A handheld pipette controller holds its pipette in a silicone sleeve, with a disc filter above. We need the removable shell that carries both. Heights are from the flat lower face of the collar above it, on one vertical axis.

- **Collar:** 32.4 mm across, with an internal thread of 29 mm, pitch 1.25 mm, 5.7 mm deep. The shell must not stand out beyond it.
- **Sleeve:** body 12.4 mm across, mouth 9.3 mm, free length 39.3 mm. Its lower end must sit at -38.3 mm. Soft ribs round it grow from 14.95 mm across, 2 mm above that end, to 18.35 mm at 30 mm. They need 0.2 mm of squeeze per side.
- **Filter:** 25 mm across, 4.5 mm thick, underside at +0.7 mm. It must rest on the sleeve alone.
- **Pipettes:** tops up to 8 mm across, pushed in and pulled out with up to 25 N.
- **Handling:** opened weekly without tools, against about 0.25 N·m.
- **Cleaning:** autoclave, 121 °C for 20 minutes.
- **Quantity:** 20,000 a year.

The shell has to set the height of a soft stack and still open by hand. A 29 mm outer thread, 4.5 mm long, draws it up until its shoulder meets the collar's face. That stop, not the user's strength, fixes the squeeze on the silicone.

It is injection moulded in acetal, which stands the autoclave and slides easily in a thread. A ring in the mould unscrews from the thread, so no parting line crosses it.

The bore tapers from 18.4 to 14.3 mm, about 3.5° per side. The middle of each rib on the sleeve therefore rubs only over the last 0.2 / tan 3.5° = 3.3 mm of insertion. The outside follows the taper, with a 1.7 mm wall.

The floor is also 1.7 mm thick. Its 9.6 mm hole passes an 8 mm pipette and leaves a ledge 1.4 mm wide under the sleeve. 

The filter's well is 25.3 mm wide at its foot, which lies 4.9 mm below the filter, so the sleeve alone carries it. The 32 mm rim needs 0.25 N·m / 16 mm = 16 N from the fingers.

The part in FreeCAD (millimetres):

```python
"""Nose cone."""

import FreeCAD as App
import Part
from FreeCAD import Vector

CONE_D, CONE_RIM, CONE_L, CONE_TOP, CONE_TIP, CONE_HOLE, CONE_WALL = 32, 6.2, 40, 21.6, 17.5, 9.6, 1.7
CONE_THREAD = 29
THREAD_L = 4.5
FILTER_D = 25


def cone_bore(z):
    """The cone's inner radius at z below its seam."""
    return (CONE_TIP + (CONE_TOP - CONE_TIP) * (CONE_L + z) / (CONE_L - CONE_RIM)) / 2 - CONE_WALL


def circles_at(shape, radius, z):
    """The shape's circular edges of this radius at height z."""
    return [e for e in shape.Edges if isinstance(e.Curve, Part.Circle)
            and abs(e.Curve.Radius - radius) < 1e-4 and abs(e.Curve.Center.z - z) < 1e-4]


r, thread, well, floor = CONE_D / 2, CONE_THREAD / 2, FILTER_D / 2 + 0.15, CONE_WALL - CONE_L
profile = [(r - 0.4, 0), (thread, 0), (thread, THREAD_L), (well + 0.1, THREAD_L), (well, 2 - CONE_RIM),
           (cone_bore(2 - CONE_RIM), 2 - CONE_RIM), (cone_bore(floor), floor), (CONE_HOLE / 2, floor),
           (CONE_HOLE / 2, 0.5 - CONE_L), (CONE_HOLE / 2 + 0.5, -CONE_L), (CONE_TIP / 2, -CONE_L),
           (CONE_TOP / 2, -CONE_RIM), (r - 0.1, -CONE_RIM), (r, -0.4)]
wire = Part.makePolygon([Vector(x, 0, z) for x, z in profile + profile[:1]])
cone = Part.Face(wire).revolve(Vector(0, 0, 0), Vector(0, 0, 1), 360)
for corner, radius in (((CONE_TIP / 2, -CONE_L), 1.5), ((CONE_TOP / 2, -CONE_RIM), 1.5), ((r - 0.1, -CONE_RIM), 2.5)):
    cone = cone.makeFillet(radius, circles_at(cone, *corner))

result = cone
Part.show(result)
```
